Two coils of different phases share each slot of a servo motor's stator, and the full 311 V of the drive can stand between them. Design the barrier that goes in after winding, pushed in from one end. The iron is 65 mm long. In the middle of the slot the coils leave a lane 3.9 mm wide at its narrowest. Measured from the motor's axis, the lane is bounded by the back of the slot wedge at radius 31.23 and by the slot liner's inner face at 43.72. The liner ends 2.5 mm beyond the iron, where the turns start to bend over the tooth. Varnish fixes everything afterwards, and the winding may run at 120 °C. Production takes 240,000 a year, twelve to a motor.

A flat strip is enough, because the lane is straight and open at the ends. It is PET sheet cut on a steel-rule die.

Its height is 12.49 mm, the whole distance from wedge to liner, so no wire can creep past either edge. At 0.5 mm thick it is stiff enough to be pushed in endwise, and it takes only an eighth of the 3.9 mm lane.

The length is 78 mm, which leaves 6.5 mm beyond the iron at each end. That is 4 mm further than the liner, and covers the stretch where the two coils still run side by side. Further out most turns have begun to curve away from their neighbour, and varnish and air part them. The corners are rounded to 1 mm so that they do not scrape the enamel on the way in.

The model, in CadQuery:

```python
"""Phase separator. Stands in the middle of a slot, from wedge to liner, between the coils of two phases.

Drawn lying flat: x runs along the motor's axis from the middle of the iron, y outward from the wedge's back at radius 31.23.
"""

import cadquery as cq

SHEET = 0.5
SHEETS = 130
SLOT_TOP = 30.2
SLOT_BOTTOM = 44
LINER_T = 0.25
LINER_PLAY = 0.03
WEDGE_T = 1
SEPARATOR_T = 0.5
SEPARATOR_OVER = 6.5
STACK_L = SHEET * SHEETS
WEDGE_AT = SLOT_TOP + LINER_PLAY

separator = (
    cq.Workplane("XY")
    .box(
        STACK_L + 2 * SEPARATOR_OVER,
        SLOT_BOTTOM - LINER_PLAY - LINER_T - WEDGE_AT - WEDGE_T,
        SEPARATOR_T,
        centered=(True, False, False),
    )
    .edges("|Z")
    .fillet(1)
)

result = separator
```
